A pocket toy, a numeral 5 that is 18 mm thick and opens into a field gun, needs the front half of its body; 200,000 a year. Measure from the numeral's lower left corner in its middle plane, Z toward the face. A rear half meets it at Z 0, and a cap closes the lower left border. It holds 1.5 mm pins along X at Y 34.1, Z 7 (link at X 10 to 19), along Y at X 23.6, Z 7 (link at Y 4.3 to 10.3), and along Z at X 14.5, Y 3.7 for a cannon reaching Z 4.1 there and 4.4 beyond X 20. The stowed barrel's upper side lies at Y 12.5. A trail's wings, 16.2 long, from Y 27.05 to 30.65 and out to Z 6.45, slide 22 mm right from X 9.2. Folded, the trail reaches down to Y 17.7 and out to Z 4.8. Its thumb tab, at X 4.3 to 7.8 and out to Z 2, stands through the top and slides with it; its catch, with the nose at X 23.35, clicks past either end of the tunnel's roof. A stowed wheel, 18 across about X 14, Y 41.6, dips into the top out to Z 4. Drawn out, the trail ends at X 84 and may take 15 N sideways. The numeral's left slot, Y 21.5 to 25.5, reaches X 22.5 and goes down to Y 17.5 beyond X 16; a flap's seam lies at X 26, below Y 17.8, and an upper flap's at Y 36.5. The numeral is 49 wide.

The side load is the hard part. About the trail's 16.2 mm wings, 15 N at X 84 becomes 15 × 36.6 / 16.2 = 34 N at the back and 49 N at the front, prying the halves apart near the mouth. Two fingers, 2.5 wide and 3 long, therefore reach into the rear half to be cemented.

I mould the shell in ABS, which takes solvent cement, with 1.3 walls and open at the middle plane. The trail's groove is closed at both ends and 38.2 long, so it guides the wings and also stops them. It leaves 0.15 beyond their tips.

The upper hinge pin enters from the right through a 1.8 way and bites in a 1.54 seat. The cannon's boss ends at Z 4.25, 0.15 from the cannon. A saddle supports the barrel at Y 12.5 and holds a screw; two bosses take the others, and their tips locate the rear half.

Between slot and seam at most 3.35 of skin is left, so a web behind it ties the slot's wall to the deck.

CAD program (CadQuery, mm):

```python
"""Front shell."""

import math
import cadquery as cq

WIDTH, HEIGHT, HALF = 49, 55, 9
CORNER, SMALL_CORNER = 4.5, 2
SEAM_Y, DECK_Y, SEAM_X = 36.5, 17.8, 26
UPPER_SLOT_X, UPPER_SLOT_Y = 34, 41
LOWER_SLOT_Y, HOOK_X, HOOK_Y = (21.5, 25.5), (16, 22.5), 17.5
BORDER, BORDER_RISE, BORDER_FILLET, BEVEL = 3.2, 0.3, 0.4, 0.7
SEAM_BEVEL = 0.35
WALL, RIB, DRAFT = 1.3, 1, 1
PLAY, SEAT = 0.15, 0.05  # beside a moving piece, and beside a cemented one
LEAD_IN = 0.3
FLOOR_R = 0.4
SLOPE = math.tan(math.radians(DRAFT))
FIELD_Z = HALF - BORDER_RISE
FLOOR_Z = FIELD_Z - WALL
BODY_TOP, BODY_END, DECK_TOP = SEAM_Y - PLAY, SEAM_X - PLAY, DECK_Y + PLAY
CAB_START = SEAM_X + PLAY
OUTSIDE = 2  # how far a cutter runs past the piece
PIN_SEAT_D = 1.54
PIN_WAY_D = 1.8
FENDER_PIN_L = 16
CAB_PIN_L = 12
PIN_Z = 7
LINK_PITCH = 4.8
KNUCKLE_R = 2.35  # hinged seams are rounded about their pins and so wider, to let body and flap pass at any angles
FENDER_LINK_X, CAB_LINK_Y = (10, 19), (4.3, 10.3)
LINK_FACE = FIELD_Z - PIN_Z  # a window ends as far from its pin, where the link's face meets it at a right angle
LINK_TONGUE = 2.3
SILL_L, SILL_DEPTH = 1, 0.25  # the slope at a window's end
LUG = 2.7
LUG_Z = PIN_Z - LINK_FACE
FENDER_PIN_X, CAB_PIN_Y = 7.2, 0.3  # where the pins start
FENDER_LUG_X = (FENDER_PIN_X - RIB, FENDER_PIN_X + FENDER_PIN_L)
BODY_PIN_Y = SEAM_Y - LINK_PITCH / 2
BODY_PIN_X, CAB_PIN_X = SEAM_X - LINK_PITCH / 2, SEAM_X + LINK_PITCH / 2
TONGUE_ROOM = LINK_TONGUE + PLAY
LUG_REACH = 2
PILOT_D = 1.35
CLEAR_D = 1.9
WELL_D = 3.5
BOSS_D = 3.8
SPIGOT = 0.5
BODY_SCREWS = [(7, 16), (5.3, 30.8)]
SADDLE_SCREW, SADDLE_SCREW_Z, SADDLE_SPIGOT_D = (34, 15), 2, 3.3
CAP_Y = 6.5
TONGUE_HALF = 4.5
GRILLE_Y, GRILLE_STEP_Y, GRILLE_DEPTH, GRILLE_SLATS = 17.4, 12, 0.9, 4
CAP_WALL, GRILLE_WALL = 1.2, 2.4
VENT_Y, VENT_HALF, VENT_DEPTH, VENT_SLATS = (30.6, 35.2), 5.6, 0.4, 3
WHEEL_WELL_X, THUMB_SLOT_X = (3.9, 24.2), 29.8
HUMP_END_X, HUMP_Y, HUMP_SLOPE_X, HUMP_R, HUMP_WALL = 47.2, 14.5, 44.4, 2, 1.1
HUMP_ROOM_Z, HUMP_STEP_Z = 4.2, 4.5  # the hump is narrower where the cab side's edge swings
NECK_WEB_Z, NECK_HAUNCH, NECK_END_X, NECK_TOP_Y = 3.4, 2, 30.6, 21.4
POST_X, POST_D, POST_Y = 43.4, 2.5, 11.9
SADDLE_X, SADDLE_HALF = (31.3, 35.6, 37.2), 4.5
GROOVE_X, GROOVE_Y, GROOVE_Z = 9.2, (27, 30.7), 6.6  # the trail's guide; its thick floor backs the fender hinge
TUNNEL_Y, MOUTH_X = 17.45, 44.65  # the floor of the trail's tunnel, and the end of its roof
FINGERS_X, FINGER_L, SEAM_END_X = [(34, 36.5), (39, 41.5)], 3, 43
RELIEF = 0.3
PIVOT = (14.5, 3.7)
BEARING_D = 4.8
PIVOT_SEAT_Z = 6.8
BORE_Y = 8.2
JACKET_D = 8.6
BREECH_HALF = 4.1
TRAIL_HALF = 4.8
TRAIL_TRAVEL = 22
TAIL_L = 16.2
THUMB_HALF = 2
TUNNEL_HALF = TRAIL_HALF + PLAY
HUMP_HALF = TUNNEL_HALF + RIB
NUMERAL = [
    (CORNER, 0), (WIDTH - CORNER, 0), (WIDTH, CORNER), (WIDTH, BODY_TOP - CORNER), (WIDTH - CORNER, BODY_TOP),
    (UPPER_SLOT_X, BODY_TOP), (UPPER_SLOT_X, UPPER_SLOT_Y), (WIDTH, UPPER_SLOT_Y), (WIDTH, HEIGHT),
    (SMALL_CORNER, HEIGHT), (0, HEIGHT - SMALL_CORNER), (0, LOWER_SLOT_Y[1] + SMALL_CORNER), (SMALL_CORNER, LOWER_SLOT_Y[1]),
    (HOOK_X[1], LOWER_SLOT_Y[1]), (HOOK_X[1], HOOK_Y), (HOOK_X[0], HOOK_Y), (HOOK_X[0], LOWER_SLOT_Y[0]), (0, LOWER_SLOT_Y[0]), (0, CORNER),
]
FIELD_EDGE = [*NUMERAL[:9], (0, HEIGHT), (0, LOWER_SLOT_Y[1]), *NUMERAL[13:]]
CAP_RAIL_Y = BORDER + BORDER_RISE + SEAT
CAP_SLOPE = CORNER + CAP_RAIL_Y * math.sqrt(2)  # X + Y along the cap's slanted seam
BODY_SHARE = [
    (-OUTSIDE, CAP_Y), (CAP_SLOPE - CAP_Y, CAP_Y), (CAP_SLOPE - CAP_RAIL_Y, CAP_RAIL_Y), (BODY_END, CAP_RAIL_Y),
    (BODY_END, DECK_TOP), (WIDTH + OUTSIDE, DECK_TOP), (WIDTH + OUTSIDE, BODY_TOP), (-OUTSIDE, BODY_TOP),
]
LOWER_ROOM = [
    (WALL, 0), (CAB_START, 0), (CAB_START, HUMP_Y), (HOOK_X[1], HUMP_Y), (HOOK_X[1] - NECK_HAUNCH, HOOK_Y - WALL),
    (HOOK_X[0] - WALL, HOOK_Y - WALL), (HOOK_X[0] - WALL, LOWER_SLOT_Y[0] - WALL), (WALL, LOWER_SLOT_Y[0] - WALL),
]
UPPER_ROOM = [(HOOK_X[1], DECK_TOP + NECK_HAUNCH), (HOOK_X[1] + NECK_HAUNCH, DECK_TOP), (WIDTH, DECK_TOP), *NUMERAL[3:5], (0, BODY_TOP), *NUMERAL[11:14]]
TUNNEL = [(SEAM_X - RIB, NECK_TOP_Y), (NECK_END_X, TUNNEL_Y), (WIDTH + OUTSIDE, TUNNEL_Y), (WIDTH + OUTSIDE, BODY_TOP - WALL), (SEAM_X - RIB, BODY_TOP - WALL)]
HUMP_ROOM = [(SADDLE_X[2], HUMP_Y + HUMP_WALL), (HUMP_SLOPE_X - RIB / 2, HUMP_Y + HUMP_WALL), (HUMP_END_X - WALL, DECK_TOP), (SADDLE_X[2], DECK_TOP)]
SIDE = "YZ"  # sketches in (Y, Z), at a height X
PLAN = "ZX"  # sketches in (Z, X), at a height Y
BASE = "XZ"  # sketches in (X, Z), at a height -Y


def rect(x0, x1, y0, y1):
    return [(x0, y0), (x1, y0), (x1, y1), (x0, y1)]


def inset(points, by):
    """An anticlockwise outline with every edge moved inward."""
    moved = []
    for before, corner, after in zip(points[-1:] + points, points, points[1:] + points[:1]):
        a = (cq.Vector(*corner) - cq.Vector(*before)).normalized()
        b = (cq.Vector(*after) - cq.Vector(*corner)).normalized()
        reach = by / (1 + a.dot(b))
        moved.append((corner[0] - (a.y + b.y) * reach, corner[1] + (a.x + b.x) * reach))
    return moved


def sketch(points, height=0, plane="XY"):
    """An outline at a height over the plane."""
    return cq.Workplane(plane).workplane(offset=height).polyline(points).close()


def rounded(points, height):
    """An outline at a height, its corners rounded."""
    wire = cq.Wire.makePolygon([cq.Vector(x, y, height) for x, y in points], close=True)
    return wire.fillet2D(BORDER_FILLET, wire.Vertices())


def disc(centre, d, height=0, plane="XY"):
    return cq.Workplane(plane).workplane(offset=height).moveTo(*centre).circle(d / 2)


def cone(centre, d0, d1, start, end, plane="XY"):
    return disc(centre, d0, start, plane).workplane(offset=end - start).moveTo(*centre).circle(d1 / 2).loft(ruled=True)


def drafted(points, start, end):
    """A block or pocket that narrows by the draft from start to end."""
    narrowed = inset(points, abs(end - start) * SLOPE)
    return sketch(points, start).workplane(offset=end - start).polyline(narrowed).close().loft(ruled=True)


def drafted_disc(centre, d, start, end):
    return cone(centre, d, d - 2 * abs(end - start) * SLOPE, start, end)


def bevelled(points, bevel):
    """Half the numeral's thickness: drafted sides, and a bevel round the face."""
    lean = (HALF - bevel) * SLOPE
    return (
        sketch(points)
        .workplane(offset=HALF - bevel).polyline(inset(points, lean)).close()
        .workplane(offset=bevel).polyline(inset(points, lean + bevel)).close()
        .loft(ruled=True)
    )


def lead_in(centre, d, height, way, plane="XY", size=LEAD_IN):
    """The chamfer at the mouth of a hole that runs the given way."""
    return cone(centre, d + 2 * size, d, height, height + way * size, plane)


def slats(y0, y1, count, depth, tooth):
    """The section of a louvred recess in the left side."""
    pitch = (y1 - y0) / count
    teeth = [point for k in range(count) for point in ((depth, y0 + k * pitch), (depth - tooth, y0 + (k + 0.7) * pitch))]
    return [(-OUTSIDE, y0), *teeth, (depth, y1), (-OUTSIDE, y1)]


def sill(edge, height, plane):
    """The section, in (along, Z), of the slope beyond a window's end."""
    return sketch([(edge, FIELD_Z), (edge - SILL_L, FIELD_Z), (edge, FIELD_Z - SILL_DEPTH)], height, plane)


def seam_corner(pin, height, length, plane):
    """What a seam loses outside its knuckle, at the face."""
    corner = sketch(rect(pin, pin + KNUCKLE_R + RELIEF, PIN_Z, HALF), height, plane).extrude(length)
    return corner.cut(disc((pin, PIN_Z), 2 * KNUCKLE_R, height, plane).extrude(length))


RAIL_TOP = BODY_PIN_Y - LUG_REACH
CAP_LUG_X = BODY_PIN_X - LINK_FACE - SILL_L
SHOULDER_X = FENDER_LUG_X[1] + FENDER_PIN_L - RIB  # it guides the pin until the tip is in the lug
SHOULDER = [(SHOULDER_X, RAIL_TOP - RIB), (WIDTH - RIB, RAIL_TOP - RIB), (WIDTH - RIB, RAIL_TOP), (MOUTH_X, BODY_TOP - RIB), (SHOULDER_X, BODY_TOP - RIB)]
CORE_TIP, CORE_TIP_D = (BODY_PIN_Y + PLAY, PIN_Z - PLAY), 1  # a hole in the seat's floor lets its long core be held at both ends
BODY_HOLLOWS = [
    (LOWER_ROOM, FLOOR_Z),
    (inset(UPPER_ROOM, WALL), FLOOR_Z),
    (rect(HOOK_X[1] + WALL, NECK_END_X, HUMP_Y + HUMP_WALL, NECK_TOP_Y + RIB), NECK_WEB_Z),
    (HUMP_ROOM, HUMP_ROOM_Z),
    (TUNNEL, TUNNEL_HALF),  # the trail's tunnel
    (rect(MOUTH_X, WIDTH + OUTSIDE, RAIL_TOP, BODY_TOP), TUNNEL_HALF),  # its mouth
    (rect(*WHEEL_WELL_X, BODY_PIN_Y, SEAM_Y + RIB), LUG_Z),  # the wheels' well
    (rect(WHEEL_WELL_X[1] - RIB, THUMB_SLOT_X, BODY_PIN_Y, SEAM_Y + RIB), THUMB_HALF + PLAY),  # the thumb tab's slot
    (rect(SEAM_END_X, MOUTH_X + RIB, BODY_PIN_Y, SEAM_Y + RIB), PLAY),  # a gap stops the cement short of the catch
]


def hollow(outline, depth):
    """A drafted room from the middle plane; one that reaches a shell's floor is rounded there."""
    room = drafted(outline, 0, depth)
    if depth == FLOOR_Z:
        room = room.faces(">Z").edges().fillet(FLOOR_R)
    return room


def fender_pin_seat(y):
    """The blind seat of a fender pin, and its wider way in from the right."""
    return (
        disc((y, PIN_Z), PIN_SEAT_D, FENDER_PIN_X, SIDE).extrude(FENDER_PIN_L)
        .union(lead_in((y, PIN_Z), PIN_SEAT_D, FENDER_LUG_X[1], -1, SIDE, (PIN_WAY_D - PIN_SEAT_D) / 2))
        .union(disc((y, PIN_Z), PIN_WAY_D, FENDER_LUG_X[1], SIDE).extrude(WIDTH))
    )


def numeral_half():
    """The skin that the shells and flaps are cut from: the front half of the numeral, with its raised border."""
    field = [rounded(inset(FIELD_EDGE, BORDER), HALF), rounded(inset(FIELD_EDGE, BORDER + BORDER_RISE), FIELD_Z)]
    return bevelled(NUMERAL, BEVEL).cut(cq.Workplane(obj=cq.Solid.makeLoft(field, True)))


def hump():
    """Half of the hood on the deck, under the folded trail."""
    start, top = BODY_END - RIB, DECK_TOP + RIB
    end = HUMP_END_X + RIB * (HUMP_END_X - HUMP_SLOPE_X) / (DECK_TOP - HUMP_Y)
    crown = cq.selectors.BoxSelector((SEAM_X, 0, RIB), (WIDTH, DECK_Y - RIB / 2, HALF))
    return (
        drafted([(start, HUMP_Y), (HUMP_SLOPE_X, HUMP_Y), (end, top), (start, top)], 0, HUMP_HALF)
        .edges(crown).fillet(HUMP_R)
        .cut(sketch(rect(0, CAB_PIN_X + RELIEF, 0, SEAM_Y), HUMP_STEP_Z).extrude(HALF))
    )


def body_shell():
    """What the two body shells share."""
    link_x, link_y = FENDER_LINK_X, CAB_LINK_Y
    shell = (
        numeral_half()
        .intersect(bevelled(BODY_SHARE, SEAM_BEVEL))
        .cut(seam_corner(BODY_PIN_Y, 0, UPPER_SLOT_X + RELIEF, SIDE))
        .cut(seam_corner(BODY_PIN_X, -DECK_TOP, DECK_TOP, BASE))
        .union(hump())
    )
    for outline, depth in BODY_HOLLOWS:
        shell = shell.cut(hollow(outline, depth))
    # Post, and the saddle that the stowed barrel lies on
    post_side, post_root = POST_X + POST_D / 2, HUMP_Y + RIB / 2
    post = (
        sketch([(POST_X, POST_Y), (post_side - LEAD_IN, POST_Y), (post_side, POST_Y + LEAD_IN), (post_side, post_root), (POST_X, post_root)])
        .revolve(180, (POST_X, 0, 0), (POST_X, -1, 0))
    )
    seat_y, root_y = BORE_Y + JACKET_D / 2, HUMP_Y + RIB / 2
    saddle = drafted([(SADDLE_X[0], seat_y), (SADDLE_X[1], seat_y), (SADDLE_X[2], root_y), (SADDLE_X[0], root_y)], 0, SADDLE_HALF)
    shell = shell.union(post).union(saddle)
    # The trail's guide groove
    guide = rect(GROOVE_X - 2 * RIB, WIDTH - RIB, LOWER_SLOT_Y[1] + RELIEF, RAIL_TOP)
    shell = (
        shell
        .union(sketch(guide, TUNNEL_HALF).extrude(FLOOR_Z - TUNNEL_HALF))
        .cut(sketch(rect(GROOVE_X, GROOVE_X + TAIL_L + TRAIL_TRAVEL, *GROOVE_Y), TUNNEL_HALF).extrude(GROOVE_Z - TUNNEL_HALF))
    )
    # Cannon bearing, with its rib
    bearing_rib = rect(PIVOT[0] - BEARING_D, PIVOT[0] + BEARING_D, PIVOT[1] + RELIEF, PIVOT[1] + RELIEF + WALL)
    shell = (
        shell
        .union(sketch(bearing_rib, LUG_Z).extrude(FLOOR_Z - LUG_Z))
        .union(drafted_disc(PIVOT, BEARING_D, FLOOR_Z, BREECH_HALF + PLAY))
        .cut(disc(PIVOT, PIN_SEAT_D).extrude(PIVOT_SEAT_Z))
        .cut(lead_in(PIVOT, PIN_SEAT_D, BREECH_HALF + PLAY, 1, size=PLAY))
    )
    # Fender hinge: lugs, window, room for the link's tongue, and the pin's way in through the shoulder
    for lug_x in ((FENDER_LUG_X[0], link_x[0]), (link_x[1], FENDER_LUG_X[1])):
        shell = shell.union(sketch(rect(*lug_x, RAIL_TOP, BODY_TOP - RIB), LUG_Z).extrude(FLOOR_Z - LUG_Z))
    shell = (
        shell
        .cut(sketch(rect(*link_x, BODY_PIN_Y - LINK_FACE, SEAM_Y)).extrude(HALF))
        .cut(sketch(rect(*link_x, BODY_PIN_Y - TONGUE_ROOM, BODY_PIN_Y)).extrude(FLOOR_Z))
        .cut(sill(BODY_PIN_Y - LINK_FACE, link_x[0], SIDE).extrude(link_x[1] - link_x[0]))
        .union(sketch(SHOULDER, TUNNEL_HALF).extrude(FLOOR_Z - TUNNEL_HALF))
        .cut(fender_pin_seat(BODY_PIN_Y))
        .cut(disc(CORE_TIP, CORE_TIP_D, FENDER_LUG_X[0], SIDE).extrude(FENDER_PIN_X - FENDER_LUG_X[0]))
    )
    # Cab hinge: lug, window, notch for the cap's lug, and pin seat
    shell = (
        shell
        .union(sketch(rect(BODY_PIN_X - LUG_REACH, BODY_END - PLAY, link_y[1], link_y[1] + LUG), LUG_Z).extrude(FLOOR_Z - LUG_Z))
        .cut(sketch(rect(BODY_PIN_X - LINK_FACE, SEAM_X, 0, link_y[1])).extrude(HALF))
        .cut(sketch(rect(CAP_LUG_X, SEAM_X, 0, link_y[0])).extrude(HALF))
        .cut(sill(BODY_PIN_X - LINK_FACE, -link_y[1], BASE).extrude(link_y[1]))
        .cut(disc((PIN_Z, BODY_PIN_X), PIN_SEAT_D, 0, PLAN).extrude(CAB_PIN_Y + CAB_PIN_L))
        .cut(lead_in((PIN_Z, BODY_PIN_X), PIN_SEAT_D, link_y[1], 1, PLAN, PLAY))
    )
    # Left side: the seat of the cap's tongue, the grille and the vent
    grille = slats(GRILLE_STEP_Y, GRILLE_Y, GRILLE_SLATS, GRILLE_DEPTH, GRILLE_DEPTH * 2 / 3)
    vent = slats(*VENT_Y, VENT_SLATS, VENT_DEPTH, VENT_DEPTH / 2)
    return (
        shell
        .union(drafted(rect(RIB, GRILLE_WALL, CAP_Y + PLAY, GRILLE_Y + RIB), FLOOR_Z, 0))
        .cut(drafted(rect(-OUTSIDE, GRILLE_WALL + RIB, 0, CAP_Y + RIB / 2), 0, TONGUE_HALF + SEAT))
        .cut(sketch(rect(-OUTSIDE, CAP_WALL + SEAT, 0, GRILLE_STEP_Y)).extrude(TONGUE_HALF + SEAT))
        .cut(sketch(grille).extrude(TONGUE_HALF + SEAT))
        .cut(sketch(vent).extrude(VENT_HALF))
    )


shell = body_shell()
# Fingers on the tunnel's roof, with their lead-ins
for span in FINGERS_X:
    finger = drafted(rect(*span, BODY_TOP - WALL, BODY_TOP), 0, -FINGER_L)
    shell = shell.union(finger.faces("<Z").edges("|Y").chamfer(LEAD_IN))
# Web from the upper screw boss to the guide and the lug
x, y = BODY_SCREWS[1]
shell = shell.union(sketch(rect(x, GROOVE_X - RIB, y - BOSS_D / 2, y + BOSS_D / 2), LUG_Z).extrude(FLOOR_Z - LUG_Z))
# Screw bosses, whose tips locate the rear shell
for place in BODY_SCREWS:
    shell = (
        shell
        .union(drafted_disc(place, BOSS_D + 2 * FLOOR_Z * SLOPE, FLOOR_Z, -SPIGOT))
        .cut(disc(place, PILOT_D, -SPIGOT).extrude(FLOOR_Z + SPIGOT))
        .cut(lead_in(place, PILOT_D, -SPIGOT, 1))
    )
# Screw well in the saddle
shell = (
    shell
    .cut(disc(SADDLE_SCREW, SADDLE_SPIGOT_D + 2 * SEAT).extrude(SPIGOT + SEAT))
    .cut(disc(SADDLE_SCREW, CLEAR_D).extrude(SADDLE_SCREW_Z))
    .cut(drafted_disc(SADDLE_SCREW, WELL_D + 2 * HUMP_HALF * SLOPE, HUMP_HALF, SADDLE_SCREW_Z))
)

result = shell
```
